Design the metal piece that cuts through a wire's insulation and joins its copper to a circuit board, without solder.

- Datum: the board's top face, below the wire's centre. Sizes in mm.
- Solid copper of 0.40 to 0.64 across, 1.1 to 1.6 over insulation, is pushed down from above and ends 6.2 to 6.5 high. The piece stands at 45° to the wire.
- The board is 1.6 thick. Its plated hole, 0.85 to 0.95, lies 0.9 from the datum, along the piece.
- A plastic floor, 1.0 thick on the board, has a slot 1.34 wide and 0.4 across, centred 0.7 from the datum on the hole's side. It must grip the piece, which is pressed in from above.
- Above the floor, the plastic around it leaves a pocket, 3.0 by 0.5 at its foot and centred on the datum, and ends 9.8 high.
- 1 A; gas tight for 20 rewirings.
- Eight go in each jack: 8,000,000 a year.

A flat stamping does all of this, so the blade is 0.4 phosphor bronze from a progressive die, tin plated.

The fork's slot is 0.55 wide, comfortably more than the strip's thickness and so easy to punch. At 45° the wire sees only 0.55 cos 45° - 0.4 sin 45° = 0.1 of opening, and even 0.40 copper spreads the tines. Each tine is 1.1 wide. The slot runs down to 2.1 above the board, which leaves them about 4 of length to flex below the wire. A mouth 2.3 wide narrows to the slot at 7.6 and centres the wire.

The shank is 1.4 wide, 0.06 over its plastic slot. Below it, the tail swells from 0.75 necks to a 1.0 belly with an open eye, so its two legs close in a hole of 0.85 to 0.95 and keep pressing on the plating.

The part in OpenSCAD (millimetres):

```openscad
/*
IDC blade. A fork on a press-fit tail, whose eye closes in the board's hole.

Heights, called z below, run along the program's y. The board's top face lies at 16.5, and the wire's centre at x = 0.
*/

$fn = 96;

BOARD_T = 1.6;
BOARD_Z = 14.9;
BOARD_TOP = BOARD_Z + BOARD_T;
TAIL_OUT = 0.6;
BLADE_T = 0.4;
BLADE_W = 2.8;
BLADE_TOP = 26;
FORK_W = 0.55;
FORK_Z = 18.6;
FORK_MOUTH = 2.3;
FORK_THROAT = 24.1;
SHANK_W = 1.4;
SHANK_TOP = 17.5;
// press-fit eye, IEC 60352-5, drawn free, for a plated hole of 0.85 to 0.95
EYE_W = 1;
EYE_NECK = 0.75;
EYE_LEG = 0.33;
EYE_LAND = 0.4;
TAIL_X = (EYE_W - BLADE_W) / 2;
EPS = 0.01;

// A whole outline from its right half.
function mirrored(half) = concat(half, [for (i = [len(half) - 1 : -1 : 0]) [-half[i][0], half[i][1]]]);

// The eye swells from a neck at each face of the board to a belly between them. Inset by a leg, it is the eye's opening.
function eye_outline(inset = 0, point = []) =
    let (
        middle = BOARD_Z + BOARD_T / 2,
        half = concat([
            [EYE_NECK / 2, BOARD_TOP],
            [EYE_W / 2, middle + EYE_LAND / 2],
            [EYE_W / 2, middle - EYE_LAND / 2],
            [EYE_NECK / 2, BOARD_Z]
        ], point)
    )
    [for (p = mirrored([for (h = half) [inset - h[0], h[1]]])) [TAIL_X + p[0], p[1]]];

// The blade's edge in x and height, from its tail round to it again.
function blade_outline() =
    let (left = -BLADE_W / 2, right = BLADE_W / 2)
    concat(eye_outline(point = [[0.2, BOARD_Z - TAIL_OUT]]), [
        [left + SHANK_W, BOARD_TOP],
        [left + SHANK_W, SHANK_TOP],
        [right, SHANK_TOP],
        [right, BLADE_TOP],
        [left, BLADE_TOP],
        [left, BOARD_TOP + 0.2]
    ]);

module fork_opening() {
    hull()
        for (z = [FORK_Z + FORK_W / 2, BLADE_TOP])
            translate([0, z]) circle(d = FORK_W);
    polygon(mirrored([
        [FORK_W / 2, FORK_THROAT],
        [FORK_MOUTH / 2, BLADE_TOP],
        [FORK_MOUTH / 2, BLADE_TOP + EPS]
    ]));
}

module blade() {
    linear_extrude(height = BLADE_T, center = true)
        difference() {
            polygon(blade_outline());
            fork_opening();
            polygon(eye_outline(EYE_LEG));
        }
}

blade();
```
